This plate is the foot of a floor-mounted lifting arm's column, and passes the arm's tilting moment into a concrete floor.

- Column: pipe of 127 mm outside and 113 mm inside, welded upright on the centre.
- Four upright braces, 10 mm thick, are welded on along the diagonals. Their feet run from 150 to 260 mm from the centre.
- Load: 3.2 kN m of tilting in any direction, 612 N m of twist, and about 280 kg of weight.
- Fixing: M20 anchors, on a pad of 600 x 600 mm.
- The column has to be set plumb on an uneven floor before grout goes under the plate.
- Water that gets into the pipe must be able to run out below.
- Indoors, with coolant mist.
- 150 a year.

The moment has to reach the anchors with little bending, so I put them on the diagonals, in line with the braces. Holes of 22 mm at 215 mm each way from the centre lie 304 mm out, 44 mm beyond the braces' toes, which leaves room for washer and spanner.

If one diagonal pair takes all of the moment, an anchor pulls 3200 / 0.608 = 5.3 kN. Over 44 mm that is 233 N m. A 20 mm plate, counted 88 mm wide there, sees about 40 MPa, so mild steel S235 is enough.

The plate is 500 mm square with 15 mm corner radii, and fits the pad. Laser cutting gives outline and holes in one step. Four M16 threads, 220 mm from the centre and midway between the anchors, take jacking screws for levelling. A 60 mm hole in the middle lets water out of the pipe, but grout under the whole plate would shut it. The hole must therefore be kept free of grout, and so must a channel 20 mm wide under the plate, from the hole to the plate's edge, clear of anchors and jacking screws. It is painted together with the column.

The model, in build123d:

```python
"""Base plate."""

import math
from build123d import *

DOWN = (Align.CENTER, Align.CENTER, Align.MAX)


def sin(degrees):
    return math.sin(math.radians(degrees))


def cos(degrees):
    return math.cos(math.radians(degrees))


def polar(radius, angle):
    return (radius * cos(angle), radius * sin(angle))


def circle_of(diameter, count, start=0):
    return [polar(diameter / 2, start + 360 * k / count) for k in range(count)]


def grid(dx, dy, x=0, y=0):
    return [(x + i * dx / 2, y + j * dy / 2) for i in (-1, 1) for j in (-1, 1)]


BASE_SIDE, BASE_T, BASE_CORNER = 500, 20, 15
ANCHOR_D, ANCHORS = 22, grid(430, 430)  # for M20 anchors
BASE_DRAIN = 60
JACK_SCREW, JACKS = 16, circle_of(440, 4)  # threads for the screws that set the column plumb before it is grouted


def faces_at(plane, points):
    """Places on a face, looking out of it."""
    return Locations(*[plane.location * Pos(*p) for p in points])


def drill(d, deep):
    Cylinder(d / 2, deep, align=DOWN, mode=Mode.SUBTRACT)


with BuildPart() as plate:
    with BuildSketch():
        RectangleRounded(BASE_SIDE, BASE_SIDE, BASE_CORNER)
        Circle(BASE_DRAIN / 2, mode=Mode.SUBTRACT)
        with Locations(*ANCHORS):
            Circle(ANCHOR_D / 2, mode=Mode.SUBTRACT)
    extrude(amount=BASE_T)
    with faces_at(Plane.XY.offset(BASE_T), JACKS):
        drill(JACK_SCREW, BASE_T)

result = plate.part
```
